This gear links two meshes in a servo and also passes the thrust of a thumb on the output. Datum: its lower thrust face, on its own axis, z up; mm. It turns freely on a 1.0 brass shaft. The face below it is a ring of 1.3 radius, partly open. The output gear rests on its top at z 3.65 and presses down with up to 40 N. Both mating gears turn on one axis, 4.2 away. The driver has 12 teeth, module 0.15, shift +0.25, from z -0.25 to 1.5. The driven wheel has 32 teeth, module 0.2, shift -0.6, from z 1.5 to 3.4. Both have 20° teeth and 0.03 backlash. Reductions: 3.67 in, 3.2 out. The housing is 7.0 wide. Stall torque is 9.1 mN·m, speed up to 1,120 rpm; greased, damp. Yearly need: 200,000.

The two ratios fix a 44-tooth wheel and a 10-tooth pinion, moulded as one piece so that no joint carries the torque. The wheel is 6.8 mm across, inside the 7.0 mm housing. Its face is 1.25 mm, which leaves 0.25 mm under the driven wheel.

The pinion is the critical place: an estimated 35 MPa at its roots at stall, against about 45 for damp PA6. That is enough without glass filling. Its shift of +0.6 moves the roots outwards and leaves 0.33 mm of wall round the bore.

The pinion runs up to z 3.65, so its end carries the output gear and the 40 N goes straight down the hub.

The bore is 1.02 mm. More play would open the fine mesh, so it needs a ground core pin. The sprue is cut off in a recess 0.15 mm deep at 1.9 mm radius, outside the thrust ring, where a stub cannot rub.

The part in CadQuery (millimetres):

```python
"""Second gear."""

import math
import cadquery as cq

PLAY = 0.02
CLEAR = 0.15
LEAD_IN = 0.15
BORE_LEAD_IN = 0.1
DECK_Z = 11.6
MESHES = [
    (9, 44, 0.15, 20, 0.4, 0.9, 1.0),
    (12, 44, 0.15, 20, 0.25, 1.05, 0.9),
    (10, 32, 0.2, 20, 0.6, 0.8, 1.2),
    (8, 20, 0.3, 22.5, 0.25, 0.95, 0.95),
]
BACKLASH = 0.03  # in each mesh, on the pitch circle
PINION_FLANK, WHEEL_FLANK = 1.1, 0.75  # in modules; the flanks run so deep, then the root is a full round
ROOT_RELIEFS = [0.03, 0, 0, 0.02]  # the pinions' flanks run on so far inside the base circle, to clear the wheels' tips
FACES = [0.6, 1.25, 1.9, 2.45]  # of the four wheels
WHEEL_GAP = 0.25
GATE_R, GATE_SINK_D, GATE_SINK_DEEP = 1.9, 1.0, 0.15  # the recess in which each wheel's sprue is cut off, under its face
WHEEL_Z = [DECK_Z + CLEAR + sum(FACES[:k]) + k * WHEEL_GAP for k in range(4)]
POT_SHAFT_D = 1.0


def polar(radius, angle):
    return radius * math.cos(angle), radius * math.sin(angle)


def tip_radius(teeth, module, shift, addendum):
    return module * (teeth / 2 + shift + addendum)


def toothed(teeth, module, pressure_angle, shift, addendum, flank, gap_at, high, relief=0):
    """An involute gear, thinned by half the backlash, with a tooth gap at the angle gap_at."""
    pressure = math.radians(pressure_angle)
    pitch = module * teeth / 2
    base, tip = pitch * math.cos(pressure), tip_radius(teeth, module, shift, addendum)
    foot = max(base, pitch + module * (shift - flank))

    def half_gap(radius):
        slope = math.acos(base / max(radius, base))
        return (math.pi / 2 - 2 * shift * math.tan(pressure) + BACKLASH / 2 / module) / teeth + math.tan(slope) - slope - math.tan(pressure) + pressure

    radii = [foot + (tip + 0.05 * module - foot) * (k / 5) ** 1.5 for k in range(6)]
    if relief:
        radii = [foot - relief] + radii
    left, right = ([polar(r, side * half_gap(r)) for r in radii] for side in (1, -1))

    # the root round leaves the flanks at this angle to the middle of the gap
    flank_angle = half_gap(foot) + math.acos(base / foot)
    root = left[0][0] - left[0][1] * math.tan(math.pi / 4 - flank_angle / 2)
    gap = (
        cq.Workplane("XY")
        .moveTo(*left[0])
        .spline(left[1:], includeCurrent=True)
        .lineTo(tip + module, 0)
        .lineTo(*right[-1])
        .spline(right[-2::-1], includeCurrent=True)
        .threePointArc((root, 0), left[0])
        .close()
        .extrude(high)
        .val()
    )
    return (
        cq.Workplane("XY")
        .circle(tip)
        .extrude(high)
        .polarArray(0, gap_at, 360, teeth)
        .eachpoint(lambda loc: gap.moved(loc), combine="cut")
    )


def wheel(mesh, toward):
    """The wheel of a mesh, with a gap toward its pinion."""
    _, teeth, module, pressure_angle, shift, _, addendum = MESHES[mesh]
    return toothed(teeth, module, pressure_angle, -shift, addendum, WHEEL_FLANK, toward, FACES[mesh])


def pinion_tip(mesh):
    teeth, _, module, _, shift, addendum, _ = MESHES[mesh]
    return tip_radius(teeth, module, shift, addendum)


def tip_chamfer(radius, size):
    """The ring that a chamfer takes off the top of teeth that end at z = 0."""
    return (
        cq.Workplane("XZ")
        .polyline([(radius - 2 * size, size), (radius + size, -2 * size), (radius + size, size)])
        .close()
        .revolve(360, (0, 0, 0), (0, 1, 0))
    )


def pinion_teeth(mesh, toward, high):
    """The pinion of a mesh, with a tooth toward its wheel; the top is chamfered to slide into mesh."""
    teeth, _, module, pressure_angle, shift, addendum, _ = MESHES[mesh]
    pinion = toothed(teeth, module, pressure_angle, shift, addendum, PINION_FLANK, toward + 180 / teeth, high, ROOT_RELIEFS[mesh])
    return pinion.cut(tip_chamfer(pinion_tip(mesh), LEAD_IN).translate((0, 0, high)))


def gate_sink():
    """The recess round a wheel's gate, in its underside."""
    return cq.Workplane(
        obj=cq.Solid.makeCone(GATE_SINK_D / 2, GATE_SINK_D / 2 - GATE_SINK_DEEP, GATE_SINK_DEEP, cq.Vector(GATE_R, 0, 0))
    )


mesh = 1
wheel_toward = 180
pinion_toward = 180
top_z = WHEEL_Z[3]
shaft_d = POT_SHAFT_D

high = top_z - WHEEL_Z[mesh]
gear = (
    wheel(mesh, wheel_toward)
    .union(pinion_teeth(mesh + 1, pinion_toward, high - FACES[mesh]).translate((0, 0, FACES[mesh])))
    .cut(gate_sink())
    .cut(cq.Workplane("XY").circle((shaft_d + PLAY) / 2).extrude(high))
    .faces("<Z")
    .edges(cq.selectors.NearestToPointSelector((0, 0, 0)))
    .chamfer(BORE_LEAD_IN)
)

result = gear
```
